About 6 Nl/s of exhaust air leaves a gripper's vacuum pump through this part, which also closes the pump's end and gets leaned on: 150 N downward near its tip, plus 79 N of thrust from the nozzle cartridge. The pump's end face is 36 mm wide and 33 mm high; from the central axis it has M2.5 brass inserts at ±13.5 mm across and ±9.5 mm up, and locating holes of 3.2 mm at ±13.5 mm on the axis height. The cartridge's 21.8 mm collar lies flush with that face, and its end stands 10 mm out: 19.7 mm across for the first 2 mm, with ears 2.4 mm wide spanning 21 mm from side to side, from 8 to 9.6 mm out, which must be kept from turning. A foam tube, 20 mm outside, 14 mm inside and 31 mm long, follows it. Stay within 43.2 mm of the face: the whole pump may be 160 mm long, and the rest of it takes 116.8 mm.

Cartridge end, foam and a 2 mm lip add up to 10 + 31 + 2 = 43 mm of length. The lip leaves a 14 mm outlet, where the air is down to about 38 m/s, and keeps the foam in.

One injection moulding in PA6-GF30 gives flange and tube together. The tube tapers from 24.2 to 23.2 mm outside and from 20 to 19.3 mm inside. A hand pushing 41 mm out bends its root with 5,325 N mm, which makes 7 MPa, and a 1 mm radius eases the corner.

The flange is 5.5 mm deep but hollowed to a 2.5 mm plate with a rim, and stays full round the screws. The screws pass through seats for pressed-in brass sleeves, so their preload goes into the inserts and not the plastic. The upper two see about 130 N each.

Two dowels find the locating holes. Two keyways with flared mouths guide the cartridge's ears in and hold them.

The model, in FreeCAD:

```python
"""Silencer. z = 0 is the flange's face on the pump; z points out along the central axis, and y points up."""

from math import radians, tan
import FreeCAD as App
import Part
from FreeCAD import Vector

WALL = 2.5
RIB = 2
DRAFT = 0.5
POCKET_DRAFT = 1
CORNER_R = 0.6  # inside corners
LEAD_IN, HOLE_LEAD_IN = 0.4, 0.3
LONG_LEAD_IN = 1  # on each side of the keyways' mouths, which the ears enter blind
PLAY = 0.3  # across a moulded pilot or tongue
LONG_PLAY = 0.5  # between features that lie far apart on a moulding
GLAND_R = 0.3
WIDTH = 36
HOUSING_H = 33
EDGE_R = 1
DOWEL_D, DOWEL_H = 2.7, 2.5  # two dowels clock the silencer
FLANGE_SCREW_X, FLANGE_SCREW_Z, FLANGE_HEAD_ROOM_D = 13.5, 9.5, 6.3
FLANGE_SLEEVE_D = 4.2
FLANGE_SLEEVE_L = 3
FLANGE_SLEEVE_HEAD_T = 0.5  # it bears the feed's thrust and a leaning hand, 130 N in all, at 12 MPa
FLANGE_BOSS_W = 8.5
PRESS = 0.08  # on the diameter of a pressed sleeve
GRIP_L = 10
EAR_W, EAR_SPAN = 2.4, 21  # the cartridge's two ears, which must not turn
FLANGE_T = 5.5
SILENCER_L = 43
SILENCER_ROOT_D, SILENCER_END_D = 24.2, 23.2
ROOT_R, END_R = 1, 0.5
SILENCER_BORE_D, SILENCER_END_BORE_D = 20, 19.3
LIP_T, OUTLET_D = 2, 14
X, Y, Z = Vector(1, 0, 0), Vector(0, 1, 0), Vector(0, 0, 1)
FLANGE_SCREWS = [(side * FLANGE_SCREW_X, level * FLANGE_SCREW_Z) for level in (1, -1) for side in (-1, 1)]
DOWELS = [(side * FLANGE_SCREW_X, 0) for side in (-1, 1)]


def lean(depth, angle=DRAFT):
    """How far a drafted wall leans over that depth."""
    return depth * tan(radians(angle))


def polygon(points):
    """The flat face inside those corners."""
    return Part.Face(Part.makePolygon(points + points[:1]))


def rounded_rectangle(width, height, radius, z):
    """The outline of a centred rectangle with round corners, at height z."""
    x, y = width / 2 - radius, height / 2 - radius
    corners = [Part.makeCircle(radius, Vector(cx, cy, z), Z, start, start + 90)
               for cx, cy, start in ((x, y, 0), (-x, y, 90), (-x, -y, 180), (x, -y, 270))]
    edges = []
    for corner, following in zip(corners, corners[1:] + corners[:1]):
        edges += [corner, Part.makeLine(corner.Vertexes[-1].Point, following.Vertexes[0].Point)]
    return Part.Wire(edges)


def rims(shape, diameter, z):
    """The circular edges of that diameter at height z."""
    return [e for e in shape.Edges if isinstance(e.Curve, Part.Circle)
            and abs(e.Curve.Radius - diameter / 2) < 1e-4 and abs(e.CenterOfMass.z - z) < 1e-4]


def edges_at(shape, z):
    """The edges whose centres lie at height z."""
    return [e for e in shape.Edges if abs(e.CenterOfMass.z - z) < 1e-4]


lip = SILENCER_L - LIP_T
inset = lean(FLANGE_T, POCKET_DRAFT)
flange = Part.makeLoft([rounded_rectangle(WIDTH, HOUSING_H, EDGE_R, 0),
                        rounded_rectangle(WIDTH - 2 * inset, HOUSING_H - 2 * inset, EDGE_R - inset, FLANGE_T)], True, True)
tube = Part.makeCone(SILENCER_ROOT_D / 2, SILENCER_END_D / 2, SILENCER_L - FLANGE_T, Vector(0, 0, FLANGE_T))
silencer = flange.fuse(tube).removeSplitter()
silencer = silencer.makeFillet(END_R, rims(silencer, SILENCER_END_D, SILENCER_L))
silencer = silencer.makeFillet(ROOT_R, rims(silencer, SILENCER_ROOT_D, FLANGE_T))

# Bore, and the lip that keeps the liner in
bore = polygon([Vector(d / 2, 0, z) for d, z in (
    (0, 0), (SILENCER_BORE_D + 2 * HOLE_LEAD_IN, 0), (SILENCER_BORE_D, HOLE_LEAD_IN), (SILENCER_END_BORE_D, lip), (OUTLET_D, lip),
    (OUTLET_D - 2 * lean(LIP_T, POCKET_DRAFT), SILENCER_L), (0, SILENCER_L))]).revolve(Vector(), Z, 360)
bore = bore.makeFillet(CORNER_R, rims(bore, SILENCER_END_BORE_D, lip))
silencer = silencer.cut(bore)

# The flange is hollowed from behind
depth = FLANGE_T - WALL
boss_x, boss_y = FLANGE_SCREW_X - FLANGE_BOSS_W / 2, FLANGE_SCREW_Z - FLANGE_BOSS_W / 2
dowel_rib = (DOWEL_D + PLAY) / 2
core = Part.makeCylinder(SILENCER_ROOT_D / 2, 3 * depth, Vector(0, 0, -depth))
hollows = []
for box in (Part.makeBox(2 * boss_x, HOUSING_H / 2 - RIB, depth, Vector(-boss_x, 0, 0)),
            Part.makeBox(WIDTH / 2 - RIB, boss_y - dowel_rib, depth, Vector(0, dowel_rib, 0))):
    hollow = box.cut(core)
    hollow = hollow.makeFillet(CORNER_R, edges_at(hollow, depth / 2))
    hollows.append(hollow.makeFillet(GLAND_R, edges_at(hollow, depth)))
hollows.append(hollows[1].mirror(Vector(), X))
hollows += [hollow.rotated(Vector(), Z, 180) for hollow in hollows]
for hollow in hollows:
    silencer = silencer.cut(hollow)

for x, y in DOWELS:
    dowel = Part.makeCylinder(DOWEL_D / 2, DOWEL_H, Vector(x, y, -DOWEL_H))
    dowel = dowel.makeChamfer(LEAD_IN, rims(dowel, DOWEL_D, -DOWEL_H))
    silencer = silencer.fuse(dowel)

# Seats of the screws' sleeves
hole_d, seat = FLANGE_SLEEVE_D - PRESS, FLANGE_SLEEVE_L - FLANGE_SLEEVE_HEAD_T
for x, y in FLANGE_SCREWS:
    silencer = silencer.cut(Part.makeCylinder(hole_d / 2, FLANGE_T, Vector(x, y, 0)))
    silencer = silencer.cut(Part.makeCylinder(FLANGE_HEAD_ROOM_D / 2, FLANGE_T - seat, Vector(x, y, seat)))
    silencer = silencer.cut(Part.makeCone(hole_d / 2 - HOLE_LEAD_IN, hole_d / 2 + HOLE_LEAD_IN, 2 * HOLE_LEAD_IN,
                                          Vector(x, y, seat - 2 * HOLE_LEAD_IN)))

# Two keyways with flared mouths take the cartridge's ears
widths = ((0, EAR_W + 2 * PLAY + 2 * LONG_LEAD_IN), (2 * LONG_LEAD_IN, EAR_W + 2 * PLAY), (GRIP_L + LONG_PLAY, EAR_W + PLAY))
flare = polygon([Vector(-EAR_SPAN, -w / 2, z) for z, w in widths]
                + [Vector(-EAR_SPAN, w / 2, z) for z, w in reversed(widths)]).extrude(2 * EAR_SPAN * X)
top = GRIP_L + LONG_PLAY
half_span = EAR_SPAN / 2 + PLAY
span = polygon([Vector(-half_span, -EAR_SPAN / 2, 0), Vector(half_span, -EAR_SPAN / 2, 0),
                Vector(half_span - lean(top), -EAR_SPAN / 2, top),
                Vector(lean(top) - half_span, -EAR_SPAN / 2, top)]).extrude(EAR_SPAN * Y)
silencer = silencer.cut(flare.common(span))

result = silencer.removeSplitter()
Part.show(result)
```
